The front shell of a serving robot's round base. It takes shoes, chair legs and wet mops, and must come off forward while the figure stands on its two legs.

- Datum: floor, midway between the drive wheels.
- Above: a slot 4.75 mm high, from 195.5 mm up, between a steel deck and a top disc of 169 mm radius. The core in the slot is 308 mm wide and 280 long, with 130 mm corners.
- Below: castor wheels, 50 mm high, sweep out to 238 mm radius. A steel plate of 224 mm radius lies at 70 to 79.5 mm. At both sides it is cut away for the drive wheels, from 68 mm before the axle to 68 mm behind it. The wheel hubs, with their screws, reach out to 210 mm from the middle, at 62.5 mm height.
- Behind: a hatch begins 65 mm behind the axle.
- Three distance sensors, in 20 mm holes, look out at 112 mm height: one ahead, one 30.5 degrees to each side.
- M4 threads in side brackets at the same height, 97.5 and 102.5 degrees from the front. The brackets are screwed down on the steel plate, and come off with the cover.
- Room: 265 mm radius.
- 120 a year.

Shoes and mops ask for a tough skin without paint, so the cover is white HDPE, coloured right through. It bulges to 238 mm radius at sensor height and narrows to about 225 at the skirt and 164 at the top. A sheet formed in one piece would lock on its tool. Rotation moulding makes a closed drum in a mould that opens, and that mould is cheap enough for 120 a year.

The drum has a 4 mm wall and is trimmed at skirt, seam and top. The skirt ends at 52 mm, just above the castor wheels. Ahead of the drive wheels, the steel plate lies a few millimetres behind the wall and backs it against kicks. Beside the wheels the wall has only the brackets behind it, near the seam.

The top opening is 0.5 mm larger than the core on each side, and runs straight back past the widest point to the seam. So the cover slides forward with its brackets, its 4 mm edge guided in the 4.75 mm slot. A moulded wall can come out 20% too thick, here 4.8 mm, and would jam; so this edge is skimmed underneath to 4 mm after trimming.

Three 20 mm holes take the sensors. Four 4.5 mm holes take the bracket screws.

CAD program (build123d, mm):

```python
"""Base cover."""

from build123d import *

HEAVY = 7.94
CLEAR = {3: 3.4, 4: 4.5, 5: 5.5, 6: 6.6, 8: 9}  # clearance holes for screws
PLATE_Z = 70
PLATE_T = 9.53
PLATE_TOP = PLATE_Z + PLATE_T
PILLAR_L = 108
DECK_Z = PLATE_TOP + PILLAR_L
DECK_TOP = DECK_Z + HEAVY
COVER_WALL = 4
COVER_TOP = DECK_TOP + COVER_WALL
COVER = [(211, 32), (222, 46), (232, 72), (238, 112), (229, 149), (204, 181), (164, COVER_TOP)]  # radius, z
COVER_ENDS = [(0.7, 0, 0.7), (-1, 0, 0)]  # its ways at the bottom and the top
COVER_R, PORT_Z = COVER[3]
SKIRT_Z, SKIRT_R = 52, 225  # its lower edge, under which the castors swivel
SEAM_Y, SEAM_GAP = 65, 0.5  # behind the heels: the cover slides off forward and the hatch backward, with the robot standing
TOP_SPACER = (308, 280, 130)
COVER_PLAY = 0.5
PORT_ANGLES = (-30.5, 0, 30.5)
PORT_HOLE = 20
COVER_SCREW_ANGLES = (97.5, 102.5)


def rod(start, way, d, length):
    return Solid.make_cylinder(d / 2, length, Plane(start, z_dir=way))


def cover_line(inset=0):
    """The base cover's section in x and z, so far inside its outer face."""
    line = Edge.make_spline([(r, 0, z) for r, z in COVER], tangents=COVER_ENDS, scale=False)
    spots = [line.position_at(k / 16) + line.tangent_at(k / 16).cross(Vector(0, 1, 0)) * inset for k in range(17)]
    return Edge.make_spline(spots, tangents=COVER_ENDS, scale=False)


def cover_body(inset=0):
    """The base cover as a closed solid."""
    line = cover_line(inset)
    low, high = line @ 0, line @ 1
    rest = Wire.make_polygon([high, (0, 0, high.Z), (0, 0, low.Z), low], close=False)
    return Solid.revolve(Face(Wire([line, *rest.edges()])), 360, Axis.Z)


UP = (0, 0, 1)


def radial(angle, r):
    """A place on the cover's widest line, at an angle from the front, with z pointing out."""
    return Rot(0, 0, angle) * Location((0, -r, PORT_Z), (90, 0, 0))


COVER_SCREWS = [radial(s * angle, COVER_R) for s in (1, -1) for angle in COVER_SCREW_ANGLES]
PORTS = [radial(angle, COVER_R) for angle in PORT_ANGLES]
COVER_HOLES = [*((place, PORT_HOLE) for place in PORTS), *((place, CLEAR[4]) for place in COVER_SCREWS)]


def top_opening(side):
    """What the top spacer takes from the cover (-1) or the hatch (1); it runs on straight past the seam."""
    width, length, radius = TOP_SPACER
    with BuildSketch(mode=Mode.PRIVATE) as opening:
        with Locations((0, -side * SEAM_Y)):
            RectangleRounded(width + 2 * COVER_PLAY, length + 2 * (COVER_PLAY + SEAM_Y), radius + COVER_PLAY)
    return opening.sketch


def cover_shell(side, holes):
    """The base's shell before (-1) or behind (1) the seam."""
    with BuildPart(mode=Mode.PRIVATE) as shell:
        add(cover_body())
        add(cover_body(COVER_WALL), mode=Mode.SUBTRACT)
        split(bisect_by=Plane.XY.offset(SKIRT_Z))
        split(bisect_by=Plane((0, SEAM_Y + side * SEAM_GAP / 2, 0), z_dir=(0, side, 0)))
        add(rod((0, 0, SKIRT_Z), UP, 2 * (SKIRT_R - COVER_WALL), 5), mode=Mode.SUBTRACT)  # the trimmed edge is deburred
        with BuildSketch(Plane.XY.offset(DECK_Z)):
            add(top_opening(side))
        extrude(amount=20, mode=Mode.SUBTRACT)
        for place, d in holes:
            with Locations(place):
                Hole(d / 2, 10)
    return shell.part


with BuildPart() as cover:
    add(cover_shell(-1, COVER_HOLES))

result = cover.part
```
